One part forms the front and sides of a pump's controller box, 326 mm wide and 81 mm high under its lid. The sides run back 248 mm, then turn 45° inward; the rear wall takes over 15 mm further on.

Front, as (x from middle, height):
- switch, 22 x 30 mm: (−129, 28)
- mains inlet, 27 x 31: (−80, 28), M3 screws 36 apart
- D-subs behind the panel, plugs reaching through: 9-pin (−50, 57), (67, 57), posts 25 apart; 37-pin (99, 20), posts 63.5 apart
- service socket, 16 mm with a flat, ring nut: (97, 39)
- buttons, 12 and 4.5 mm: (20, 57), (37, 57)
- 3 mm lamps: four from (23, 18), 10 apart; three from (−81, 57), 5.5 apart

Right side: 8 mm water tubes, 133 and 225 mm from the front, 70 high. Left: self-clinching M4 earth stud, 68 back, 46 high.

Posts carry the pump's weight. Indoors; 300 a year.

Every opening can be cut while the sheet is flat, so this is one laser-cut strip of 2 mm 5052, folded four times. The alloy bends to an inner radius of 2 mm without cracking. With no weight to carry, 2 mm is enough.

Two square folds make the front corners, and two 45° folds start the slanted rear corners. The strip ends 15 mm past these, so the weld to the rear wall lies on a flat face and can be ground flush. The open back leaves the brake's punch room for each fold.

The D-sub openings are 11.4 mm high and clear the sockets' shells by 1.7 mm above and below and 1.4 mm at the ends, because the plug itself has to enter. Holes for buttons, lamps and screws are 0.5 mm over size. The service socket's hole has a flat, which stops the socket turning when its ring nut is tightened. The water tubes get 10 mm holes, 1 mm clear all round.

The wall is anodised after welding, with the earth point left bare.

The model, in build123d:

```python
"""Front wall. The origin is midway between the sides, level with the bottom edge; the front's outer face is at y = -163, and y runs back."""

from math import cos, radians, sin
from build123d import *

DOWN = (Align.CENTER, Align.CENTER, Align.MAX)
FLIP = Rot(180, 0, 0)
Z_BOX = 84
HALF = 163
CORNER = 85
WALL = 2
BEND_R = 2
LID_T = 3
RETURN = 15
Z_LID = Z_BOX - LID_T
BOX = [(-HALF, CORNER), (-HALF, -HALF), (HALF, -HALF), (HALF, CORNER), (CORNER, HALF), (-CORNER, HALF)]
SEAM = (HALF - RETURN * cos(radians(45)), CORNER + RETURN * sin(radians(45)))
ROCKER_AT, ROCKER_CUT, INLET_AT, INLET_CUT, INLET_PITCH = (-129, 28), (22.2, 30.2), (-80, 28), (27.4, 31.4), 36
START_AT, START_D, RESET_AT, RESET_D, SERVICE_AT, SERVICE_D, LAMP_D = (20, 57), 12, (37, 57), 4.5, (97, 39), 16, 3
SERVICE_FLAT = 7
BUS_AT, SERIAL_AT, REMOTE_AT = (-50, 57), (67, 57), (99, 20)
DSUB = {9: (16.4, 25), 37: (54.9, 63.5)}  # shell and post spacing, IEC 60807-3
PLUG_ROOM = 1.7  # above and below the shell, 1.4 at its ends: the rear-mount cut-out, 11.4 high, which the plug enters
DSUBS = [(9, BUS_AT), (9, SERIAL_AT), (37, REMOTE_AT)]
JACK_POSTS = [(x + side * DSUB[n][1] / 2, z) for n, (x, z) in DSUBS for side in (-1, 1)]
INLET_SCREWS = [(INLET_AT[0] + side * INLET_PITCH / 2, INLET_AT[1]) for side in (-1, 1)]
LAMPS = [(23 + 10 * k, 18) for k in range(4)] + [(-81 + 5.5 * k, 57) for k in range(3)]
PLATE_T = 22
Z_PLATE = Z_LID - PLATE_T
DUCT_Y = (-30, 62)
Z_DUCT = Z_PLATE + PLATE_T / 2
DUCT_HOLE = 10
EARTH_Y = -95
EARTH_Z = 46
EARTH = Pos(-HALF, EARTH_Y, EARTH_Z) * Rot(0, 90, 0)


def drilled(places, d, depth):
    with Locations(*places):
        Cylinder(d / 2, depth, align=DOWN, mode=Mode.SUBTRACT)


def panel(point, out=0):
    """A place on the front panel, with its z pointing outward."""
    return Pos(point[0], -HALF - out, point[1]) * Rot(90, 0, 0)


def box_plan(inset=0):
    with BuildSketch() as sketch:
        Polygon(*BOX, align=None)
        fillet(sketch.vertices(), BEND_R + WALL)
        if inset:
            offset(amount=-inset)
    return sketch.sketch


def d_shape(pins, grow=0):
    with BuildSketch() as sketch:
        Trapezoid(DSUB[pins][0] + 2 * grow + 0.8, 8 + 2 * grow, 80, rotation=180)
        fillet(sketch.vertices(), 2.2 + grow)
    return sketch.sketch


def panel_openings():
    shells = [Pos(*point) * d_shape(pins, PLUG_ROOM) for pins, point in DSUBS]
    with BuildSketch() as sketch:
        add(shells)
        for point, size in ((ROCKER_AT, ROCKER_CUT), (INLET_AT, INLET_CUT)):
            with Locations(point):
                Rectangle(*size)
        for d, points in ((3, JACK_POSTS + INLET_SCREWS), (LAMP_D, LAMPS), (START_D, [START_AT]), (RESET_D, [RESET_AT]), (SERVICE_D, [SERVICE_AT])):
            with Locations(*points):
                Circle(d / 2 + 0.25)
        with Locations((SERVICE_AT[0] + SERVICE_FLAT + 0.25, SERVICE_AT[1])):
            Rectangle(2, SERVICE_D, align=(Align.MIN, Align.CENTER), mode=Mode.SUBTRACT)
    return sketch.sketch


def make_rear_wall():
    with BuildPart() as part:
        extrude(box_plan(), Z_LID)
        extrude(box_plan(WALL), Z_LID, mode=Mode.SUBTRACT)
        for side in (-1, 1):
            split(bisect_by=Plane((side * SEAM[0], SEAM[1], 0), z_dir=(-side, 1, 0)))
    return part.part


with BuildPart() as part:
    extrude(box_plan(), Z_LID)
    extrude(box_plan(WALL), Z_LID, mode=Mode.SUBTRACT)
    add(make_rear_wall(), mode=Mode.SUBTRACT)
    extrude(panel((0, 0)) * panel_openings(), WALL, both=True, mode=Mode.SUBTRACT)
    drilled([Pos(HALF, y, Z_DUCT) * Rot(0, 90, 0) for y in DUCT_Y], DUCT_HOLE, WALL)
    drilled([EARTH * FLIP], 4, WALL)

result = part.part
```
